Each foot of a floor-standing cable stripper needs a place for an M10 floor anchor. The tab lies on the floor in the inside corner of the foot, a mild steel angle whose inner faces are 36 mm long. One of these faces leans in over the tab as it rises, by 40 mm in 135 mm. The tab's end stands 1 mm off the other. The anchor's hole is drilled through the tab into concrete after the machine is in place. When a cable snags, the foot pulls upward against the anchor with about 4 kN. Four go into each machine, 1200 a year.

A flat plate welded into the corner is the least that holds a foot down, so it is laser cut from S235 with its hole and needs no other work.

The leaning face decides where the hole goes. Beside that face, a socket held upright on the anchor would soon strike it. The 14 mm hole is therefore 54 mm from the corner end of a 70 mm tab, some 19 mm past the end of the face, where the foot itself is out of the socket's way.

That overhang sets the thickness. In its hole the anchor can stand 2 mm further out, and 4000 N × 21 mm is 84 N m. Across a 32 by 10 mm section this gives 158 MPa, inside the steel's 235. At 8 mm it would be 246 MPa and the tab would bend. The width leaves 9 mm of steel on each side of the hole, and the corners are rounded to 4 mm.

The tab cannot be drilled through with the machine in place. The supply cord's clip hangs about 170 mm above the rear right hole, the motor belt 240 mm above the front right one and the switch's conduit 340 mm above the rear left one, while a hammer drill with its bit stands over 400 mm tall. The floor is therefore marked through the tabs and drilled with the machine moved aside. An 11 mm hole would leave an M10 anchor only 0.5 mm each way for the error in that, so the hole is 14 mm, under a 28 by 4 mm clamping washer. The brief's drilling in place stays unmet: a tab in the foot's inside corner always lies under these parts. Whether the machine may be moved aside for drilling is for the lead engineer to decide.

The model, in FreeCAD:

```python
"""Anchor tab."""

import FreeCAD as App
import Part
from FreeCAD import Vector

ANCHOR = 10
ANCHOR_WIDTH = 32
ANCHOR_LENGTH = 70
ANCHOR_HOLE = 54
PLATE_CORNER = 4
ANCHOR_BORE = 14  # leaves an M10 anchor 2 each way, as the floor is drilled with the machine moved aside

tab = Part.makeBox(ANCHOR_WIDTH, ANCHOR_LENGTH, ANCHOR, Vector(-ANCHOR_WIDTH / 2, 0, 0))
corners = [e for e in tab.Edges if e.BoundBox.ZLength > ANCHOR / 2]
tab = tab.makeFillet(PLATE_CORNER, corners)

hole = Part.makeCylinder(ANCHOR_BORE / 2, ANCHOR + 2, Vector(0, ANCHOR_HOLE, -1))
tab = tab.cut(hole)

result = tab
Part.show(result)
```
